This level plate, 501 mm up in a delivery robot, carries the door drive and the shelf under a 10 kg order. Its weight counts against stability. Positions are in mm from the door's axis, door toward -y.

- Uprights below, M5: (±135, -90), (±95, 85). Side rails, M4 with 0.75 mm of play all round: (±185, ±9).
- Door axle, M6, at the centre; shelf posts, M6: (±135, 100), (160, -45).
- Motor shaft, in a 13 mm collar, at (98.7, 0); its M4 screws ±15, ±24 about (98.7, -11). The belt needs 1.5 mm of adjustment each way.
- Lock at (-64.4, -124.4), turned -25°, M4 at ±20, ±7.5, lead downwards; 285 N acts 50 mm above the plate.
- Stops, M6: (74.3, -160.3), (-153.2, 88). Switches, M8: (55, -166), (-160.6, 69.3).
- Spills fall outside radius 187, within 53° of the door; the gutter's 2.9 mm screws are at radius 177, 0° and ±42°.
- Cables pass behind y = 146, 144 wide. A socket passes at (±85, 159), (150, -5).

A flat plate with many holes is laser work. I take 4 mm aluminium 5052, anodised, since steel would put three times the weight at this height.

The disc has a radius of 195 mm. Toward the door it is cut back to 187 mm over 106 degrees, so drips fall past it into the gutter. A notch 144 mm wide at the back passes the cables.

The motor's screws run in slots with 3 mm of travel to and from the axle, and that tightens the belt without a tensioner. The shaft's own hole is 17 mm, so it can move too.

On the lock, 285 N at 50 mm makes 14 N m, or about 360 N on the pair of screws in tension, 40 mm from the other pair. They go into pressed-in M4 nuts, as 4 mm of aluminium gives little thread. Three 15 mm holes let the socket through to nuts above.

CAD program (CadQuery, mm):

```python
"""Drive plate. Its underside lies at z = 0."""

import math

import cadquery as cq


def mirrored(*spots):
    return [(side * x, *rest) for x, *rest in spots for side in (-1, 1)]


def corners(x, y, about=(0, 0)):
    return [(about[0] + u, about[1] + v) for u, v in mirrored((x, -y), (x, y))]


def swung(spot, angle):
    x, y = spot
    c, s = math.cos(math.radians(angle)), math.sin(math.radians(angle))
    return (x * c - y * s, x * s + y * c)


M4_CLEAR = 4.5
M5_CLEAR = 5.5
M6_CLEAR = 6.6
CLINCH_HOLE = 5.4
FAR = 400  # reach of cuts that go right through
SHELL_SCREW_Y = 9
DOOR_TRAVEL = 95
ARM_REACH = 164
ARM_WIDE = 130
ARM_T = 4
ARM_FAN = 25
LOCK_SCREWS = corners(20, 7.5)
LOCK_R = 140
BOLT = 10
BOLT_PLAY = 0.8
LOCK_LEAD = 10
BELT_CENTRES = 98.72
DOOR_MOTOR_SCREWS = corners(15, 24, (BELT_CENTRES, -11))
ARM_LINE = ARM_REACH + ARM_T / 2
BUFFER_D = 20
BUFFER_AT = cq.Vector(ARM_WIDE / 2, -ARM_REACH) + cq.Vector(ARM_REACH, ARM_WIDE / 2).normalized() * (BUFFER_D / 2)  # in the path of the arm's corner
DOOR_BUFFERS = [(BUFFER_AT.x, BUFFER_AT.y), swung((-BUFFER_AT.x, BUFFER_AT.y), -DOOR_TRAVEL)]
SWITCH_X = ARM_WIDE / 2 - 10  # the arm's edge covers a switch only in the last 3 degrees
DOOR_SWITCHES = [(SWITCH_X, -ARM_LINE), swung((-SWITCH_X, -ARM_LINE), -DOOR_TRAVEL)]
GUTTER_SCREWS = [swung((0, -177), bearing) for bearing in (-42, 0, 42)]
DRIP_WAY = (187, 106)  # radius and arc to which shelf and drive plate are cut back over the gutter
PLATE_T = 4
DRIVE_PLATE_R = 195
CABLE_NOTCH = (144, 146)  # width and inner edge of the cable way behind the bin
SHELF_POSTS = [*mirrored((135, 100)), (160, -45)]
LOWER_UPRIGHTS = mirrored((135, -90), (95, 85))
UPPER_UPRIGHTS = [*mirrored((85, 159)), (150, -5)]
SWITCH_HOLE = 8.3
RAIL_FOOT_X = 185
RAIL_SCREWS = corners(RAIL_FOOT_X, SHELL_SCREW_Y)


def cable_notch():
    return (
        cq.Workplane("XY")
        .box(CABLE_NOTCH[0], 100, PLATE_T, centered=(True, False, False))
        .edges("|Z")
        .fillet(8)
        .translate((0, CABLE_NOTCH[1], 0))
    )


def drip_way():
    """A ring sector that lies evenly about -y."""
    r, arc = DRIP_WAY
    return (
        cq.Workplane("XZ")
        .polyline([(r, -FAR), (FAR, -FAR), (FAR, FAR), (r, FAR)])
        .close()
        .revolve(arc, (0, 0, 0), (0, 1, 0))
        .rotate((0, 0, 0), (0, 0, 1), -90 - arc / 2)
    )


def lock_place(x=0, y=0):
    """Behind the edge of the shut door's arm; the bolt's bevel looks the way the door opens."""
    return swung((x - BOLT / 2 - BOLT_PLAY, y - LOCK_R), -ARM_FAN)


plate = (
    cq.Workplane("XY")
    .circle(DRIVE_PLATE_R)
    .extrude(PLATE_T)
    .cut(cable_notch())
    .cut(drip_way())
)

result = (
    plate.faces(">Z")
    .workplane(origin=(0, 0, 0))
    .pushPoints(DOOR_MOTOR_SCREWS)  # the motor slides to tighten the belt
    .slot2D(3 + M4_CLEAR, M4_CLEAR)
    .cutBlind(-PLATE_T)
    .pushPoints([(BELT_CENTRES, 0)])
    .hole(17)
    .pushPoints([lock_place()])
    .hole(LOCK_LEAD)
    .pushPoints([lock_place(*at) for at in LOCK_SCREWS])
    .hole(CLINCH_HOLE)
    .pushPoints(GUTTER_SCREWS)
    .hole(4)
    .pushPoints([(0, 0), *SHELF_POSTS, *DOOR_BUFFERS])
    .hole(M6_CLEAR)
    .pushPoints(LOWER_UPRIGHTS + RAIL_SCREWS)
    .hole(M5_CLEAR)
    .pushPoints(DOOR_SWITCHES)
    .hole(SWITCH_HOLE)
    .pushPoints(UPPER_UPRIGHTS)  # the socket reaches the uprights' nuts through these
    .hole(15)
)
```
